- Carries eight 2.5-inch drives above a server's front tray, and the upper bearings of the tray's two levers.
- Datum: shelf's top face z 0, front panel's front face y 0, centre x 0.
- On top: six rails, 6 wide, at x −220 and every 85 from there. Each has M3 screws from above at y 26 and 104. Drive carriers slide 0.2 above the face between them.
- Below: two partitions, fixings at x ±114, y 44 and 86.
- Front panel: rear face y 1.2, fixings at x ±229, z −11.4. Up to z 0.3 it ends at x ±240, so the lever bearings can pass beside it.
- Lever pivots: 5 mm pins at x ±252, y −7. Each pushes rearward with up to 310 N here.
- Side room: x ±259.9 near the pivots.
- Load on top: about 3 kg.
- 1,000 a year.

Carriers pass 0.2 mm above the face, so nothing may stand up from it. The twelve M3 threads are collars drawn downward, 2.2 mm long in all, and the four partition rivets are countersunk.

The material is 1.21 mm galvanised steel, punched and collared on a turret, then folded. The sheet is 507 wide, and 518 over the ears at its front. Its rear edge turns down 12.6 mm as a stiffener, because the shelf overhangs its partitions by about 130 mm on each side.

At the front, two tabs 16 wide fold down behind the panel for its rivets. They also hold up the overhanging ends.

Beside them two ears, 15 wide, reach 7 mm beyond the lever pivots. A 5 mm pin with 310 N gives 310 / (5 × 1.21) = 51 MPa of bearing stress, so the plain sheet will do without a bush. The ears stand 14 mm out of the front panel, where hands work the levers, and square corners in such thin sheet could cut them. So the front corners are rounded to 4 mm, and the ears are deburred all round.

CAD program (FreeCAD, mm):

```python
"""Drive shelf. Its top face, z 0 in the brief, lies at z 114 here."""

import math

import FreeCAD as App
import Part
from FreeCAD import Vector

T = 1.21
SHELF_Z = 94
SIDES = (-1, 1)
TRAY_TOP = SHELF_Z - T - 0.4
PANEL_X = 253.5
DRIVE_Z = 114
DRIVE_PITCH = 85
RAIL_X0 = -220
RAIL_SCREWS = (26, 104)
LEVER_AT = (252, -7)
LEVER_Z = (TRAY_TOP + DRIVE_Z - T) / 2
PARTITION_X = 124
PARTITION_RIVETS = [(PARTITION_X - 10, y) for y in (44, 86)]
PANEL_RIVETS = (111, 229)


def pm(half, centre=0):
    return centre - half, centre + half


def fold(y_flat, y_out, z_end, span):
    """Sheet bent down from the shelf, to an inside radius of one thickness."""
    t = T if y_out > y_flat else -T
    y_bend = y_out - 2 * t
    z_bend = DRIVE_Z - 2 * T
    c = math.sqrt(0.5)

    def at(y, z):
        return Vector(span[0], y, z)

    profile = [
        Part.LineSegment(at(y_flat, DRIVE_Z), at(y_bend, DRIVE_Z)),
        Part.Arc(
            at(y_bend, DRIVE_Z),
            at(y_bend + 2 * t * c, z_bend + 2 * T * c),
            at(y_out, z_bend),
        ),
        Part.LineSegment(at(y_out, z_bend), at(y_out, z_end)),
        Part.LineSegment(at(y_out, z_end), at(y_out - t, z_end)),
        Part.LineSegment(at(y_out - t, z_end), at(y_out - t, z_bend)),
        Part.Arc(
            at(y_out - t, z_bend),
            at(y_bend + t * c, z_bend + T * c),
            at(y_bend, DRIVE_Z - T),
        ),
        Part.LineSegment(at(y_bend, DRIVE_Z - T), at(y_flat, DRIVE_Z - T)),
        Part.LineSegment(at(y_flat, DRIVE_Z - T), at(y_flat, DRIVE_Z)),
    ]
    wire = Part.Wire([g.toShape() for g in profile])
    return Part.Face(wire).extrude(Vector(span[1] - span[0], 0, 0))


def drill(points, diameter):
    """Cutters for upright holes through the shelf."""
    return [Part.makeCylinder(diameter / 2, 5, Vector(x, y, DRIVE_Z - 4)) for x, y in points]


ROOF_RIVETS = [(s * x, y) for s in SIDES for x, y in PARTITION_RIVETS]
FRONT_RIVETS = [(s * PANEL_RIVETS[1], LEVER_Z) for s in SIDES]
PIVOTS = [(s * LEVER_AT[0], LEVER_AT[1]) for s in SIDES]
RAIL_THREADS = [(RAIL_X0 + k * DRIVE_PITCH, y) for k in range(6) for y in RAIL_SCREWS]

part = Part.makeBox(2 * PANEL_X, 128, T, Vector(-PANEL_X, 6, DRIVE_Z - T))
folds = [fold(134, 140 + T / 2, DRIVE_Z - T / 2 - 12, pm(PANEL_X))]
for s in SIDES:
    folds.append(fold(10, T, LEVER_Z - 6, pm(8, s * PANEL_RIVETS[1])))

# upper bearings of the levers; hands pass their front corners, so these are rounded, and all edges deburred
bearings = []
for s in SIDES:
    y_front = LEVER_AT[1] + 10 - 17
    plate = Part.makeBox(15, 34, T, Vector(s * 251.5 - 7.5, y_front, DRIVE_Z - T))
    corners = [
        e
        for e in plate.Edges
        if e.BoundBox.ZLength > T / 2 and e.BoundBox.YMax < y_front + 0.1
    ]
    bearings.append(plate.makeFillet(4, corners))

# M3 threads in collars that are drawn away from the screw
collars = [
    Part.makeCylinder((3 + T) / 2, T + 1, Vector(x, y, DRIVE_Z - T - 1))
    for x, y in RAIL_THREADS
]

part = part.multiFuse(folds + bearings + collars).removeSplitter()

holes = drill(PIVOTS, 5.1) + drill(ROOF_RIVETS, 3.3)
for x, y in ROOF_RIVETS:
    depth = 3 / math.tan(math.radians(120 / 2))
    holes.append(Part.makeCone(3, 0, depth, Vector(x, y, DRIVE_Z), Vector(0, 0, -1)))
for x, z in FRONT_RIVETS:
    holes.append(Part.makeCylinder(3.3 / 2, 4 * T, Vector(x, 0, z), Vector(0, 1, 0)))
holes += drill(RAIL_THREADS, 3)

for hole in holes:
    part = part.cut(hole)

result = part.removeSplitter()
Part.show(result)
```
